Outer wall for the lower half of a robot vacuum's mains-powered dock. Datum: middle of the plan, y rearward, z from the floor, mm.

- Upper shell meets it at z 116: 274 × 135, corner radius 19. Its tongue hangs 2.5 below the seam, 1.15 in from the outside.
- Front panel, separate: up to z 85, full width and 55 degrees round both front corners.
- The robot backs into a round hollow in the front, radius 234, 18 deep; its roof rises from z 99 to 109 at the front.
- Base inside, starting at z 1.5. Its 2.9 mm screws come up through seats at z 7.5: (±128, 20), (±98, 58).
- Cord bushing at the rear, x −72, z 52: hole 11.1 with flats 9.9 apart, in a wall of 1.5.
- An 800 W motor at x 73.5 blows out at the rear; its air comes through a 30 mm bore.
- 230 V inside: flammability V-0.
- 100,000 a year.

Mains parts inside call for a V-0 grade, and the shell is a visible, fairly large cover: ABS V0, injection moulded.

It is a sleeve with 2.2 mm walls, open at top and bottom, so it drops over the finished base. The walls lean 0.55 degrees to leave the mould. Below z 85 the front is open for the panel; the band above it closes the ring and carries the top of the hollow.

A 2.5 mm rebate at the seam takes the upper shell's tongue with 0.1 mm of play and lines up both outer faces.

Four bosses stand on the base's screw seats. Each is joined to the wall by a web, so the screws pull on the wall directly.

Sixteen slots of 34 × 2.5 mm let the motor's air out: about 1,350 mm², nearly twice the area of the 30 mm bore. Round the cord hole the wall is recessed by 0.7 mm to the 1.5 mm that the bushing grips. One slide forms slots and hole, another the panel's opening.

CAD program (CadQuery, mm):

```python
"""Dock lower shell."""

import math
import cadquery as cq

WALL = 2
DRAFT = 0.6
LARGE = 2.9  # thread-forming screws
PILOT = {LARGE: 2.3}
BOSS = {LARGE: 6.2}
DOCK_W = 274
DOCK_D = 135
DOCK_CORNER = 19
DOCK_DRAFT, DOCK_WALL = 0.55, 2.2
FOOT_H = 1.5
SEAM_Z = 116
PANEL_TOP, PANEL_WRAP = 85, 55  # the panel wraps so far round the corners
HOLLOW_R, HOLLOW_DEPTH, HOLLOW_Z = 234, 18, (99, 109)
DOCK_SCREWS, DOCK_SCREW_Z = ((128, 20), (98, 58)), 5.5
CORD = (-72, 52)
CORD_HOLE = (11.1, 9.9)


def tan(angle):
    return math.tan(math.radians(angle))


def polar(r, angle, about=(0, 0)):
    return about[0] + r * math.cos(math.radians(angle)), about[1] + r * math.sin(math.radians(angle))


def both(*points):
    """The points and their mirror images across the middle."""
    return [(side * p[0], *p[1:]) for side in (1, -1) for p in points]


def dock_outline(inset=0):
    return (
        cq.Workplane("XY", origin=(0, 0, SEAM_Z))
        .rect(DOCK_W - 2 * DOCK_CORNER, DOCK_D - 2 * DOCK_CORNER)
        .offset2D(DOCK_CORNER - inset)
    )


HOLLOW_AT = (0, -DOCK_D / 2 + HOLLOW_DEPTH - HOLLOW_R)


def hollow(inset=0):
    """The room in the dock's front that the robot backs into."""
    r, (low, high) = HOLLOW_R + inset, HOLLOW_Z
    top = high + 4 + 0.8 * inset
    profile = (
        cq.Sketch()
        .polygon([
            (0, 0),
            (r + low * tan(DOCK_DRAFT), 0),
            (r, low + 0.8 * inset),
            (r - HOLLOW_DEPTH - 8, top),
            (0, top),
            (0, 0),
        ])
        .vertices(">>X[-2]")
        .fillet(5 + inset)
        .reset()
    )
    return (
        cq.Workplane("XZ", origin=(*HOLLOW_AT, 0))
        .placeSketch(profile)
        .revolve(360, (0, 0, 0), (0, 1, 0))
    )


def lower_body(inset=0):
    return dock_outline(inset).extrude(FOOT_H - SEAM_Z, taper=DOCK_DRAFT).cut(hollow(inset))


def dock_rear_y(z, inset=0):
    return DOCK_D / 2 - inset - abs(z - SEAM_Z) * tan(DOCK_DRAFT)


def panel_outline():
    """The plan of the opening for the black panel; its sides run square through the corners."""
    corner = (DOCK_W / 2 - DOCK_CORNER, DOCK_CORNER - DOCK_D / 2)
    half = [(DOCK_W / 2, -80), polar(30, PANEL_WRAP - 90, corner), polar(-10, PANEL_WRAP - 90, corner)]
    return half + [(-x, y) for x, y in half[::-1]]


def boss(at, wall, z, height):
    """A screw boss, joined to the wall by a narrowing web."""
    r0, r1 = BOSS[LARGE] / 2, 1.1
    length = math.dist(at, wall)
    angle = math.degrees(math.acos((r0 - r1) / length))
    x0, y0 = polar(r0, angle)
    x1, y1 = polar(r1, angle, (length, 0))
    plane = cq.Plane(
        origin=(*at, z),
        xDir=(wall[0] - at[0], wall[1] - at[1], 0),
        normal=(0, 0, 1),
    )
    return (
        cq.Workplane(plane)
        .moveTo(x0, y0)
        .threePointArc((-r0, 0), (x0, -y0))
        .lineTo(x1, -y1)
        .threePointArc((length + r1, 0), (x1, y1))
        .close()
        .extrude(height, taper=DRAFT)
    )


seat = DOCK_SCREW_Z + WALL
shell = lower_body().cut(lower_body(DOCK_WALL))

# rebate for the upper shell
shell = shell.cut(dock_outline(1.05).extrude(-2.5, taper=DRAFT))

panel = (
    cq.Workplane("XY", origin=(0, 0, FOOT_H))
    .polyline(panel_outline())
    .close()
    .offset2D(0.2, "intersection")
    .extrude(PANEL_TOP - FOOT_H, taper=DRAFT)
)
shell = shell.cut(panel)

# bosses, exhaust slots and cord hole
for x, y in both(*DOCK_SCREWS):
    wall = (math.copysign(DOCK_W / 2 - 2.9, x), y) if abs(x) > 120 else (x, DOCK_D / 2 - 2.9)
    shell = shell.union(boss((x, y), wall, seat, 10))

pilots = (
    cq.Workplane("XY", origin=(0, 0, seat))
    .pushPoints(both(*DOCK_SCREWS))
    .circle(PILOT[LARGE] / 2)
    .extrude(10)
)
slots = (
    cq.Workplane("XZ", origin=(73, 60, 48.25))
    .rarray(40, 6, 2, 8)
    .rect(34, 2.5)
    .extrude(-10)
    .edges("|Y")
    .fillet(1)
)
rear_y = dock_rear_y(CORD[1], 0.7)
cord_recess = (
    cq.Workplane("XZ", origin=(CORD[0], rear_y, CORD[1]))
    .rect(16, 16)
    .extrude(rear_y - 70)
    .edges("|Y")
    .fillet(2)
)
# Hole of a strain relief bushing, with two flats.
cord_hole = (
    cq.Workplane("XZ", origin=(CORD[0], 60, CORD[1]))
    .circle(CORD_HOLE[0] / 2)
    .extrude(-10)
    .intersect(cq.Workplane("XY", origin=(CORD[0], 65, CORD[1])).box(20, 20, CORD_HOLE[1]))
)

result = shell.cut(pilots).cut(slots).cut(cord_recess).cut(cord_hole)
```
